Two of these carry a 20 mm steel shaft that swings three earthing blades through about 80° inside a 10 kV cabinet. The shaft runs level, 48 mm from the cabinet's flat side of 2 mm galvanised steel, with its supports 572 mm apart; a linkage beside the front one, leaning 23° from upright, pushes up or down with up to 1.8 kN, from 50 N·m at a lever of 28 mm. The shaft turns a few times a year, sheltered from rain but at times in damp air, and we build 400 supports a year.

With so few turns in its life, the shaft can run straight in a hole in plain steel, without a bush. The support is a 6 mm S235 plate, 80 mm high, laser-cut and welded edge-on to the cabinet's side.

The load acts 48 mm from the weld: 1,800 N × 48 mm over 6 × 80²/6 = 6,400 mm³ is 14 MPa. The height is there for a long weld that keeps the plate square.

The cabinet's 2 mm side alone is too weak for the front support. It would take the same 86 N·m, half above the plate and half below: even spread over 150 mm of its width, 43,200 N·mm over 150 × 2²/6 = 100 mm³ is 432 MPa, and such sheet yields at about 300 MPa at best. So the front support's plate runs on above and below as a bar 40 mm wide, cut in one piece with it. The bar is welded on edge to the side, and at its ends to the cabinet's floor and to the shelf 405 mm above the shaft. The leaning linkage also pushes the support square to the side, with 1,800 N × sin 23° = 700 N. Between the floor, 685 mm below the shaft, and the shelf, that bends the bar with 700 × 685 × 405/1,090 = 178,000 N·mm. Even with the whole 86,400 N·mm added, 264,400 N·mm over the bar's 6 × 40²/6 = 1,600 mm³ is 165 MPa, and S235 yields at 235 MPa. Between the two bars the plate is welded to the side from behind only, as the linkage's arm passes 0.3 mm in front.

The bar stops 1 mm short of floor and shelf, for the welds, and a notch of 6 × 25 mm clears the floor's turned-up edge. The cabinet's 140 mm kick plate bars its way in from the front, so the shaft and its supports are lowered in from above, before the shelf is fitted. The rear support, far from the linkage, is the plate alone: the model below shows the front one, and FRONT = false gives the rear one.

The hole is 20.25 mm. Two plates welded 572 mm apart never line up perfectly, and a quarter of a millimetre of play, less the zinc plating, lets the shaft turn all the same. Past the hole the plate runs on to 35 mm from the shaft's axis, with its two free corners rounded to 10 mm.

The part in OpenSCAD (millimetres):

```openscad
// Earthing bearing.

$fn = 96;

SHEET = 2;
MV_W = 500;
PLATE_T = 6;
KNIFE_X = 200;

LEFT = -35;
RIGHT = MV_W / 2 - SHEET - KNIFE_X;
HALF_H = 40;
CORNER_R = 10;
BORE_D = 20.25;

FRONT = true;        // false: the rear support, without the bar
BAR_W = 40;
BAR_FOOT = -682.5;   // 1 above the cabinet's floor
BAR_HEAD = 404;      // 1 below the shelf
NOTCH = [6, 25];     // clears the floor's turned-up edge

// Carries the load past the cabinet's thin side to its floor and shelf.
module bar() {
    difference() {
        translate([RIGHT - BAR_W, BAR_FOOT])
            square([BAR_W, BAR_HEAD - BAR_FOOT]);
        translate([RIGHT - NOTCH[0], BAR_FOOT - 1])
            square([NOTCH[0] + 1, NOTCH[1] + 1]);
    }
}

module outline() {
    hull() {
        for (y = [-1, 1])
            translate([LEFT + CORNER_R, y * (HALF_H - CORNER_R)])
                circle(r = CORNER_R);
        translate([LEFT + CORNER_R, -HALF_H])
            square([RIGHT - LEFT - CORNER_R, 2 * HALF_H]);
    }
    if (FRONT) bar();
}

rotate([90, 0, 0])
    linear_extrude(height = PLATE_T, center = true)
        difference() {
            outline();
            circle(d = BORE_D);
        }
```
